The fork ends a welding robot's forearm and carries the bending wrist. Sizes count from the bend axis and the forearm's centreline.

- Neck: joint face 312 mm behind, 114 mm across, not to be overhung there; 84 mm seat, 3 deep; six M6 threads on a 60 mm circle; a 4 mm dowel hole 49 mm to the left.
- Wrist: 66 mm wide, sweeps 83 mm rearward on the centreline. Its nose, from 90 mm ahead, is 78 mm wide. It bends 120 degrees each way; a 4 mm pin through the left side, 36 mm above the axis, sets its zero.
- Right: reducer with a 63 mm body and a 79 mm flange that bears 53 mm out, with six M4 screws on a 71 mm circle.
- Left: hollow pin, 43 mm spigot, 60 mm flange that bears 46 mm out, with four M4 screws on a 52 mm circle. Two 4 mm leads reach it from the neck; a clamp with one M5 screw holds them 70 mm behind.
- Motor: 40 mm square, 119 long, crosswise 165 mm behind; its mounting face, 70 mm out on the right, is carried by a plate with M4 screws 18 mm fore and aft and 31 mm up and down.
- Covers: one closes each side, on six M4 screws.

Tool and wrist put 47 N m on the neck at rest, about double in motion. Spatter everywhere. 1,500 a year.

One casting ties reducer, pin and motor together, so the seats of reducer and pin can be bored in line. A356-T6 keeps it light at the arm's end. It is cast in sand, parted on the horizontal mid-plane, with cores for the inside.

A round body, 6 mm thick, runs from the neck to a closed dome 98 mm behind the bend axis, 15 mm clear of the wrist's sweep on the centreline. At 94 N m the stress in such a tube is a few MPa, so casting sets the wall, not strength. Just behind the left window the milling leaves only 3 mm of it, which is still ample at that stress. The sides stand 70 mm apart, 2 mm clear of the wrist on each side. The wider nose swings over them: at 120 degrees it passes the right side, 58 mm high from the centreline, by 1.6 mm.

Where the sides meet the dome and the round body, a sharp inside corner would tear in casting and start cracks. So the right side has a 6 mm fillet there, and the left side 3 mm. The right side's 6 mm would not fit on the left: along the body it takes up 11 mm of a side's height, and the left side rises only 8 mm above that corner. 3 mm takes up 6.

The right side is milled at 70 mm, level with the motor's face; the left at 53 mm, enough to sink the pin's flange. A window in each lets the motor lie across.

A flange outside the neck is ruled out, so six M6 screws hold the fork from within. A long bit reaches them through 11 mm holes in the dome, which are then plugged.

The model, in build123d:

```python
"""Fork. X points forward, Y to the robot's left, Z up; the origin lies on the forearm's centreline, 600 behind the bend axis.

J5 is the bend axis, J6 the twist of the tool, whose motor sits in the wrist.
"""

import math
from typing import NamedTuple
from build123d import *

BEND_X = 600  # wrist centre ahead of the elbow axis
FORE = (1, 0, 0)
AFT = (-1, 0, 0)
LEFT = (0, 1, 0)
RIGHT = (0, -1, 0)
DRAFT = 1.5
STOCK = 3  # on cast faces that are milled
LEAD = 0.5  # lead-in chamfer of seats and spigots
EDGE_BREAK = 0.5  # on the cut edges that a hand meets, where a piece is too large to be tumbled
SPIGOT_PLAY = 0.13  # off the spigots of the forearm's two bolted seams, and of the trunnion, which finds its place on the bearing
SPOT = 2  # depth of a spot face
PITCH = {3: 0.5, 4: 0.7, 5: 0.8, 6: 1, 8: 1.25, 10: 1.5, 12: 1.75}
CLEAR = {3: 3.4, 4: 4.5, 5: 5.5, 6: 6.6, 8: 9, 10: 11, 12: 13.5}
DOWEL = {3: 8, 4: 10, 6: 20, 8: 20}  # ISO 2338: length; half of it is pressed in


def side(y):
    """Sketch plane with coordinates (x, z); it extrudes to the robot's right."""
    return Plane.XZ.offset(-y)


def front(x):
    """Sketch plane with coordinates (y, z); it extrudes forward."""
    return Plane.YZ.offset(x)


def frame(at, out, turn=0):
    """A place whose z points along out."""
    return Location(Plane(at, x_dir=LEFT if out[0] else FORE, z_dir=out)) * Rot(0, 0, turn)


def ring(at, out, pcd, count, start=0):
    return [tuple((frame(at, out, start + 360 * k / count) * Pos(pcd / 2, 0, 0)).position) for k in range(count)]


def polar(radius, angle, centre=(0, 0)):
    return centre[0] + radius * math.cos(math.radians(angle)), centre[1] + radius * math.sin(math.radians(angle))


def disc(d, *centres):
    with BuildSketch() as sketch:
        with Locations(*centres or [(0, 0)]):
            Circle(d / 2)
    return sketch.sketch


def panel(u0, u1, v0, v1, radius=0):
    with BuildSketch() as sketch:
        with Locations(((u0 + u1) / 2, (v0 + v1) / 2)):
            Rectangle(u1 - u0, v1 - v0)
        if radius:
            fillet(sketch.vertices(), radius)
    return sketch.sketch


def outline(*corners):
    """A polygon; a third number rounds that corner."""
    points = [corner[:2] for corner in corners]
    clockwise = sum(a[0] * b[1] - a[1] * b[0] for a, b in zip(points, points[1:] + points[:1])) < 0
    with BuildSketch() as sketch:
        Polygon(*(points[::-1] if clockwise else points), align=None)
        for u, v, *radius in corners:
            if radius:
                fillet(sketch.vertices().sort_by_distance((u, v, 0))[0], radius[0])
    return sketch.sketch


def stadium(u0, r0, u1, r1):
    """Two circles on the first axis and their tangents."""
    angle = math.degrees(math.acos((r0 - r1) / (u1 - u0)))
    with BuildSketch() as sketch:
        with BuildLine():
            nose = ThreePointArc(polar(r1, -angle, (u1, 0)), (u1 + r1, 0), polar(r1, angle, (u1, 0)))
            tail = ThreePointArc(polar(r0, angle, (u0, 0)), (u0 - r0, 0), polar(r0, -angle, (u0, 0)))
            Line(nose @ 1, tail @ 0)
            Line(tail @ 1, nose @ 0)
        make_face()
    return sketch.sketch


def leaning(u0, u1, reach):
    """The section between two cast faces that lean in from the parting, which is the first axis."""
    lean = math.copysign(reach * math.tan(math.radians(DRAFT)), u1 - u0)
    return outline((u0, 0), (u0 + lean, reach), (u1 - lean, reach), (u1, 0), (u1 - lean, -reach), (u0 + lean, -reach))


def turned(*profile, mode=Mode.ADD):
    """Revolves corners (r, z) about Z."""
    return revolve(Plane.XZ * outline(*profile), Axis.Z, mode=mode)


def turned_x(*profile, mode=Mode.ADD):
    """Revolves corners (x, r) about X."""
    return revolve(outline(*profile), Axis.X, mode=mode)


def chamfered(profile):
    """Corners of a turned section; a third number chamfers that corner."""
    points = []
    for k, (u, v, *size) in enumerate(profile):
        if not size:
            points.append((u, v))
            continue
        for other in (profile[k - 1], profile[(k + 1) % len(profile)]):
            share = size[0] / math.dist((u, v), other[:2])
            points.append((u + (other[0] - u) * share, v + (other[1] - v) * share))
    return points


class Holes(NamedTuple):
    """Like holes: their mouths, and the way out of the metal."""
    kind: str  # drill, ream, tap, pocket (flat floor) or seat (a fit, with a lead-in)
    mouths: list
    out: tuple
    d: float
    depth: float
    through: bool = False
    fine: float = 0  # pitch of a fine thread

    @property
    def pitch(self):
        return self.fine or PITCH[self.d]

    def places(self, lift=0):
        return [frame(mouth, self.out) * Pos(0, 0, lift) for mouth in self.mouths]

    def lifted(self, lift):
        return [tuple(place.position) for place in self.places(lift)]

    def clearance(self, thickness):
        """The holes of the piece that is screwed onto these threads."""
        return Holes("drill", self.lifted(thickness), self.out, CLEAR[self.d], thickness, True)


def machine(*features):
    """Cuts holes into the piece being built; a blind thread is drilled three pitches deeper."""
    for holes in features:
        r, depth = holes.d / 2, holes.depth + (2 if holes.through else 0)
        mouth = [(r + LEAD, STOCK), (r + LEAD, 0), (r, -LEAD)] if holes.kind == "seat" else [(r, STOCK)]
        floor = [(r, -depth), (0, -depth)]
        if holes.kind == "tap" and not holes.through:
            core, end = r - holes.pitch / 2, depth + 3 * holes.pitch
            floor = [(r, -depth), (core, -depth), (core, -end), (0, -end)]
        with BuildPart(mode=Mode.PRIVATE) as tool:
            turned((0, STOCK), *mouth, *floor)
        add([place * tool.part for place in holes.places()], mode=Mode.SUBTRACT)


def dowel_hole(d, at, out, radius=0, angle=0):
    return Holes("ream", ring(at, out, 2 * radius, 1, angle), out, d, DOWEL[d] / 2 + 1)


def milled_face(part, plane):
    """The largest face in that plane."""
    return part.faces().filter_by(plane).filter_by(lambda face: plane.contains(face.center(), 0.01)).sort_by(SortBy.AREA)[-1]


def break_edges(part, *planes):
    chamfer([edge for plane in planes for edge in milled_face(part, plane).outer_wire().edges()], EDGE_BREAK)


class Reducer(NamedTuple):
    """Depths count from the output face."""
    name: str
    ratio: float
    rated: float
    peak: float
    output: float
    output_pcd: float
    output_count: int
    output_screw: int
    body: float
    back: float
    flange: float
    pcd: float
    count: int
    screw: int
    flange_from: float
    flange_to: float
    length: float
    hub: float  # diameter of the input
    grams: tuple  # case, output, input
    dowel: tuple  # diameter, and radius of its place between two screws of the output
    back_seal: float = 0  # bore of an O-ring in the back face; without one it lies round the spigot
    proud: float = 4  # the output stands so far out of the case

    @property
    def grip(self):
        return self.flange_to - self.flange_from


BEND_REDUCER = Reducer("strain wave reducer, high-torque unit 17 with crossed roller bearing, 80 to 1, 29 N m", 80, 29, 56, 44, 27, 6, 5, 63, 48, 79, 71, 6, 4, 22, 30, 33, 18, (440, 150, 70), (3, 17.5), 53)
BELT_CENTRES = 165


def case_threads(reducer, at, out, depth, through=False):
    return Holes("tap", ring(at, out, reducer.pcd, reducer.count, 180 / reducer.count), out, reducer.screw, depth, through)


COLLAR_R = 57
FORK_X = 288
NECK_END_T = 15
FORK_PCD = 60
FORK_SPIGOT = 84
FORK_DOWEL_R = 49
FORK_RELIEF = 0.3  # the fork bears on the end of its spigot, under the screws; its shoulder stands clear of the collar
FORK_MOUTH, FORK_SEAT_X, FORK_SEAT_D = 44, 298, 72  # the heads of the fork's screws lie inside it, on a seat that is milled through its mouth
FORK_THREADS = Holes("tap", ring((FORK_X - 3, 0, 0), FORE, FORK_PCD, 6, 30), FORE, 6, NECK_END_T - 3, True)
FORK_DOWEL = dowel_hole(4, (FORK_X + FORK_RELIEF, 0, 0), AFT, FORK_DOWEL_R)
FORK_GAP, FORK_ROOT_X, FORK_ROOT_R, FORK_WALL = 35, 502, 53, 6
BELT_CHEEK = (410, 58, BEND_X, 58)
BELT_CHEEK_Y = -70
CABLE_CHEEK = (410, 50, BEND_X, 42)
CABLE_CHEEK_Y = 53
COVER_INSET = 7
BEND_Y = -31  # output face of J5
BEND_SEAT_Y = BEND_Y - BEND_REDUCER.flange_from
BEND_MOTOR_X = BEND_X - BELT_CENTRES
TRUNNION_D = 43
TRUNNION_FLANGE = 60
TRUNNION_PCD = 52
TRUNNION_Y = 46
LEAD_WINDOW = (378, BEND_MOTOR_X + 26, -24, 24, 6)  # for the J6 leads and the tail of the J5 motor
BEND_ZERO = 36  # a 4 mm pin goes through the left cheek into the wrist when J5 stands at zero
LEAD_CLAMP_X = 530
LEAD_CLAMP_Y = FORK_GAP + 8
LEAD_CLAMP_LEG = 12
MOTOR_PLATE_SLOTS = [(u, v) for u in (-18, 18) for v in (-31, 31)]


def cover_threads(cheek, y, out):
    u0, r0, u1, r1 = cheek
    along = [(u0 + (u1 - u0) * share, hand * (r0 + (r1 - r0) * share - COVER_INSET)) for share in (0.15, 0.85) for hand in (-1, 1)]
    return Holes("tap", [(u, y, v) for u, v in [(u0 - r0 + COVER_INSET, 0), *along, (u1 + r1 - COVER_INSET, 0)]], out, 4, 11)


BELT_COVER_THREADS = cover_threads(BELT_CHEEK, BELT_CHEEK_Y, RIGHT)
CABLE_COVER_THREADS = cover_threads(CABLE_CHEEK, CABLE_CHEEK_Y, LEFT)
BEND_CASE_THREADS = case_threads(BEND_REDUCER, (BEND_X, BEND_SEAT_Y, 0), RIGHT, 10)
MOTOR_PLATE_THREADS = Holes("tap", [(BEND_MOTOR_X + u, BELT_CHEEK_Y, v) for u, v in MOTOR_PLATE_SLOTS], RIGHT, 4, 10)
TRUNNION_THREADS = Holes("tap", ring((BEND_X, TRUNNION_Y, 0), LEFT, TRUNNION_PCD, 4, 45), LEFT, 4, TRUNNION_Y - FORK_GAP, True)
LEAD_CLAMP_THREAD = Holes("tap", [(LEAD_CLAMP_X, LEAD_CLAMP_Y, -LEAD_CLAMP_LEG)], LEFT, 5, LEAD_CLAMP_Y - FORK_GAP, True)
FORK_SCREW_HOLES = Holes("drill", FORK_THREADS.mouths, AFT, CLEAR[6], FORK_SEAT_X - FORK_X + 3, True)
FORK_ACCESS = Holes("drill", [(FORK_ROOT_X - 4, y, z) for _, y, z in FORK_THREADS.mouths], FORE, 11, FORK_WALL + 2, True)  # each screw goes in on a long bit, between the cheeks and through the dome
FORK_HOLES = (
    Holes("pocket", [(BEND_X, BELT_CHEEK_Y, 0)], RIGHT, BEND_REDUCER.flange + 2, BEND_SEAT_Y - BELT_CHEEK_Y),
    Holes("seat", [(BEND_X, BEND_SEAT_Y, 0)], RIGHT, BEND_REDUCER.body, -BEND_SEAT_Y - FORK_GAP, True), BEND_CASE_THREADS, MOTOR_PLATE_THREADS, BELT_COVER_THREADS,
    Holes("pocket", [(BEND_X, CABLE_CHEEK_Y, 0)], LEFT, TRUNNION_FLANGE + 1, CABLE_CHEEK_Y - TRUNNION_Y),
    Holes("seat", [(BEND_X, TRUNNION_Y, 0)], LEFT, TRUNNION_D, TRUNNION_Y - FORK_GAP, True), TRUNNION_THREADS, CABLE_COVER_THREADS, LEAD_CLAMP_THREAD, FORK_SCREW_HOLES,
    FORK_DOWEL, Holes("ream", [(BEND_X, CABLE_CHEEK_Y, BEND_ZERO)], LEFT, 4, CABLE_CHEEK_Y - FORK_GAP, True),
)


def cheek_blank(cheek, y):
    """A side of the fork; its flat faces lean in from the parting z = 0."""
    hand = math.copysign(1, y)
    with BuildPart() as blank:
        extrude(side(0) * stadium(*cheek), 100, both=True)
        extrude(front(0) * leaning(hand * FORK_GAP, y + hand * (STOCK + 0.5), 70), 2 * BEND_X, mode=Mode.INTERSECT)
    return blank.part


def filleted_cheek(cheek, y, radius, inset=0):
    """A right cheek, filleted to the round body and its dome, which are drawn smaller by the inset"""
    with BuildPart() as blank:
        turned_x((FORK_X - 7, 0), (FORK_X - 7, COLLAR_R - inset), (FORK_X + 45, COLLAR_R - inset, 200), (FORK_ROOT_X - 6 - inset, FORK_ROOT_R - inset, 30), (FORK_ROOT_X - inset, 0))
        extrude(side(0) * leaning(FORK_X - 6.5 + inset, BEND_X, 70), 70, both=True, mode=Mode.INTERSECT)
        add(cheek_blank(cheek, y))
        fillet(blank.edges(Select.NEW), radius)
    return blank.part


def fork_blank():
    """A round body that ends in a dome between two cheeks. The left cheek is made as a right one and turned over; its own body sinks into the other"""
    with BuildPart() as blank:
        add(filleted_cheek(BELT_CHEEK, BELT_CHEEK_Y, 6))
        # drawn taller than it is cast, so that its fillet has a wall to run up; the milling takes that off
        add(Rot(180, 0, 0) * filleted_cheek(CABLE_CHEEK, -CABLE_CHEEK_Y - 2 * STOCK, 3, 0.05))
    return blank.part


def fork_room():
    """Room of the J5 motor, its window, a pocket in each cheek and the way of the J6 leads"""
    with BuildPart() as room:
        turned_x((FORK_X - 9, 0), (FORK_X - 9, FORK_MOUTH / 2), (FORK_SEAT_X + SPOT, FORK_MOUTH / 2), (FORK_SEAT_X + SPOT, COLLAR_R - FORK_WALL, 5),
                 (FORK_ROOT_X - 6 - FORK_WALL, FORK_ROOT_R - FORK_WALL, 24), (FORK_ROOT_X - FORK_WALL, 0))
        extrude(side(CABLE_CHEEK_Y) * disc(14, CABLE_COVER_THREADS.mouths[0][::2]), 18, mode=Mode.SUBTRACT)
        extrude(side(0) * panel(BEND_MOTOR_X - 36, BEND_MOTOR_X + 26, -24, 24, 6), 2 * STOCK - BELT_CHEEK_Y)
        extrude(side(-FORK_GAP - 9) * panel(FORK_ROOT_X - 4, BEND_X - 50, -40, 40, 10), 2 * STOCK - BELT_CHEEK_Y - FORK_GAP - 9)
        extrude(side(LEAD_CLAMP_Y) * panel(FORK_ROOT_X - 4, BEND_X - 38, -29, 29, 10), LEAD_CLAMP_Y - CABLE_CHEEK_Y - 2 * STOCK)
        extrude(side(0) * panel(*LEAD_WINDOW), -CABLE_CHEEK_Y - 2 * STOCK)
    return room.part


def cable_rim():
    """What is cut away to break the milled rim of the left side; it stops short of the fillet behind"""
    u0, r0, u1, r1 = CABLE_CHEEK
    with BuildPart() as cut:
        extrude(side(CABLE_CHEEK_Y + 2 * EDGE_BREAK) * panel(LEAD_WINDOW[0], 2 * BEND_X, -COLLAR_R, COLLAR_R), 4 * EDGE_BREAK)
        extrude(side(CABLE_CHEEK_Y - 2 * EDGE_BREAK) * stadium(u0, r0 + EDGE_BREAK, u1, r1 + EDGE_BREAK), -4 * EDGE_BREAK, taper=45, mode=Mode.SUBTRACT)
    return cut.part


with BuildPart() as fork:
    add(fork_blank())
    extrude(side(CABLE_CHEEK_Y) * panel(CABLE_CHEEK[0] - CABLE_CHEEK[1] - 4, 2 * BEND_X, -COLLAR_R, COLLAR_R), -4 * STOCK, mode=Mode.SUBTRACT)
    add(fork_room(), mode=Mode.SUBTRACT)
    split(bisect_by=side(BELT_CHEEK_Y), keep=Keep.BOTTOM)
    spigot, shoulder = (FORK_SPIGOT - SPIGOT_PLAY) / 2, FORK_X + FORK_RELIEF
    turned_x(*chamfered([(0, 0), (FORK_X - 3, 0), (FORK_X - 3, spigot, LEAD), (shoulder, spigot), (shoulder, 2 * COLLAR_R), (0, 2 * COLLAR_R)]), mode=Mode.SUBTRACT)
    break_edges(fork, side(BELT_CHEEK_Y), front(shoulder))
    add(cable_rim(), mode=Mode.SUBTRACT)
    extrude(front(FORK_SEAT_X) * disc(FORK_SEAT_D), STOCK, mode=Mode.SUBTRACT)
    machine(*FORK_HOLES, FORK_ACCESS)

result = fork.part
```
